A column is needed to join the foot of a desk microphone to the socket that carries its head. Both neighbours have female 5/8"-27 threads with a 17 mm countersunk mouth, 19 mm deep in the foot and 19.5 mm in the socket; each must pull up tight against a flat face, which is 24 mm across on the foot, and the socket's face must end up 110 to 180 mm above the foot's. A person may push the head sideways with 50 N, 212 mm above the socket's face, while the foot is held; 3,000 a year, used indoors.

Shoulders, not thread ends, have to set the joints, so the column is 22 mm in diameter over a length of 141 mm, with an 18 mm spigot at each end. Its shoulders bear outside the 17 mm countersinks and inside the foot's 24 mm face. Each spigot is shorter than its hole, so it can't bottom first.

A relief 2 mm wide and 14.5 mm in diameter lets the thread run out before the shoulder. That is the weakest section: 50 x (0.212 + 0.141) = 17.7 N m on a ring 14.5 mm outside and 12 inside gives 111 MPa. Mild steel S235 carries it with a factor of two.

It is sawn from thick-walled tube and turned, then painted. The 12 mm bore saves about 157 g. Chamfers of 0.8 mm start the threads.

The model, in CadQuery:

```python
"""Tube, upright; the origin is midway between its shoulders, 70.5 mm above the foot's face."""

import cadquery as cq

STAND_D = 25.4 * 5 / 8
TUBE_D, TUBE_L = 22, 141
TUBE_BORE, SPIGOT_L, RELIEF_D, RELIEF_W = 12, 18, 14.5, 2

spigots = (
    cq.Workplane("XY")
    .cylinder(TUBE_L + 2 * SPIGOT_L, STAND_D / 2)
    .edges("%CIRCLE")
    .chamfer(0.8)
    .cut(cq.Workplane("XY").cylinder(TUBE_L + 2 * RELIEF_W, STAND_D / 2))
)
relief = cq.Workplane("XY").cylinder(TUBE_L + 2 * RELIEF_W, RELIEF_D / 2)

result = (
    cq.Workplane("XY")
    .cylinder(TUBE_L, TUBE_D / 2)
    .edges("%CIRCLE")
    .chamfer(0.3)
    .union(relief)
    .union(spigots)
    .faces(">Z")
    .workplane(origin=(0, 0, 0))
    .hole(TUBE_BORE)
)
```
